A motor stands 20 mm out of the side plate of a prosthetic hand, and this piece covers it and takes knocks from the side, under a glove that must not be cut. About the motor's axis, with angles from the thumb's direction toward the wrist, the can is 24 mm in diameter, and its wires reach a radius of 13.0 mm at 151°, up to 10 mm above the plate; the plate has M2 threads at radius 17 mm, at 25° and 240°, and two screw heads on 6 mm washers, 2.9 mm high, at 16.0 mm and 125° and at 16.6 mm and 53°. The cover may stand 25 mm off the plate, and 1,500 are needed a year.

A thin cup with a smooth outside suits moulding in ABS, which is tough and light. It has a 1.1 mm wall, 1° of draft, and a 6 mm radius round the closed end so that the glove slides over it.

The rim is 28.8 mm across. That passes the wires by about 0.1 mm, so they must lie close to the can. The height is 21.5 mm, which leaves 0.4 mm over the motor's end.

Such a wall would give under a knock. Six ribs, 1 mm wide, therefore end 0.15 mm from the can near its outer end, and pass the blow to the steel. They stop above the wires. With parallel faces they would drag on the mould's core as it draws, so they have the cup's 1° too: toward the rim they narrow to 0.8 mm, and their gap to the can grows to 0.23 mm.

The two screw heads lie under the rim's path, so the rim steps over each in a notch 6.8 mm wide and 3.3 high. Two ears, 6 mm wide and 1.5 thick, reach out to the M2 threads. They stand 5.6 mm out of the cup, where square edges could cut the glove, so their edges away from the plate are rounded by 0.5 mm. That leaves a flat 5 mm across for the screw's 4 mm head. The mould's parting follows the rim and its notches, so it opens without slides.

The model, in build123d:

```python
"""Motor cap.

It is drawn standing on its closed end: z = 0 is the outside of that end, and the side plate's face is at z = 21.5.
The motor's axis is Z; X points toward the thumb and Y toward the wrist.
MOTOR_AXIS, FAR_SCREWS, FAR_W and CAP_W are places in the hand, from which the cap's sizes are taken.
"""

import math
from build123d import *

def polar(radius, angle):
    return Vector(radius * math.cos(math.radians(angle)), radius * math.sin(math.radians(angle)))


def heading(v):
    return math.degrees(math.atan2(v.Y, v.X))


MOTOR_AXIS = Vector(-0.5, -29.5)
M2_CLEAR = 2.2
PLATE_T = 2
FAR_W = -13.5
FAR_SCREWS = [Vector(-9.6, -16.3), Vector(9.6, -16.3)]
MOTOR_D = 24
CAP_D, CAP_W, CAP_WALL, CAP_R, CAP_PLAY = 28.8, (-37, FAR_W - PLATE_T), 1.1, 6, 0.15
CAP_SCREWS, CAP_EAR, CAP_NOTCH = [polar(17, a) for a in (25, 240)], (6, 1.5), (6.8, 3.3)  # ears and notches as (wide, high)
DRAFT = 1
BOTTOM = (Align.CENTER, Align.CENTER, Align.MIN)


def belt(circles):
    """The outline of a belt that runs anticlockwise round circles (x, y, radius); radius 0 is a corner."""
    pairs = list(zip(circles, circles[1:] + circles[:1]))
    ways = [heading(d := Vector(b[:2]) - Vector(a[:2])) - math.degrees(math.asin((b[2] - a[2]) / d.length)) for a, b in pairs]
    rim = lambda c, way: Vector(c[:2]) + polar(c[2], way - 90)
    edges = []
    for (a, b), way, onward in zip(pairs, ways, ways[1:] + ways[:1]):
        edges.append(Edge.make_line(rim(a, way), rim(b, way)))
        if b[2]:
            wrap = (onward - way) % 360 if b[2] > 0 else -((way - onward) % 360)
            edges.append(Edge.make_three_point_arc(rim(b, way), rim(b, way + wrap / 2), rim(b, onward)))
    return Face(Wire(edges))


def circle(at, radius=0):
    return (at.X, at.Y, radius)


def drafted(size, radius, z0, z1, at=(0, 0), draft=DRAFT):
    """A block with round corners that has its size at z0 and narrows toward z1."""
    less = abs(z1 - z0) * math.tan(math.radians(draft))
    with BuildPart() as block:
        with BuildSketch(Plane((*at, z0))):
            RectangleRounded(*size, radius)
        with BuildSketch(Plane((*at, z1))):
            RectangleRounded(size[0] - 2 * less, size[1] - 2 * less, max(radius - less, 0.2))
        loft(ruled=True)
    return block.part


def cap_body(inset=0.0):
    deep, radius = CAP_W[1] - CAP_W[0], CAP_D / 2 - inset
    with BuildPart() as body:
        with Locations((0, 0, inset)):
            Cone(radius - (deep - inset) * math.tan(math.radians(DRAFT)), radius, deep - inset, align=BOTTOM)
        fillet(body.edges().sort_by(Axis.Z)[0], CAP_R - inset)
    return body.part


def cap_notches():
    """The rim passes over the side plate's two screw heads."""
    deep, (wide, high) = CAP_W[1] - CAP_W[0], CAP_NOTCH
    with BuildPart() as notches:
        with Locations(*(Rot(0, 0, heading(at - MOTOR_AXIS)) for at in FAR_SCREWS)):
            add(drafted((6, wide), 0.3, deep, deep - high, (CAP_D / 2 - 1, 0), draft=5))
    return notches.part


deep, rib, (wide, high) = CAP_W[1] - CAP_W[0], MOTOR_D / 2 + CAP_PLAY, CAP_EAR
with BuildPart() as cap:
    add(cap_body())
    # Two ears are screwed to the side plate; their edges away from it are rounded, for the glove
    for at in CAP_SCREWS:
        with BuildPart(mode=Mode.PRIVATE) as ear:
            with BuildSketch(Plane.XY.offset(deep)):
                add(belt([(0, 0, wide), circle(at, wide / 2)]))
            extrude(amount=-high)
            fillet(ear.edges().group_by(Axis.Z)[0], 0.5)
        add(ear.part)
    with Locations(*CAP_SCREWS):
        Cylinder(M2_CLEAR / 2, 2 * deep, align=BOTTOM, mode=Mode.SUBTRACT)
    add(cap_body(CAP_WALL), mode=Mode.SUBTRACT)
    add(cap_notches(), mode=Mode.SUBTRACT)
    # Six ribs stand just clear of the motor's can, which so takes a knock from the side
    with BuildPart(mode=Mode.PRIVATE) as ribs:
        # They have draft toward the rim, from a foot inside the cup's round corner
        with Locations(*(Rot(0, 0, turn) for turn in range(0, 360, 60))):
            add(drafted((4, 1), 0.2, 3, 9, (rib + 2, 0)))
        # A lead-in, to pass over the can
        with Locations((0, 0, 7.5)):
            Cone(rib, rib + 1, 3, align=BOTTOM, mode=Mode.SUBTRACT)
        add(cap_body(CAP_WALL / 2), mode=Mode.INTERSECT)
    add(ribs.part)

result = cap.part
```
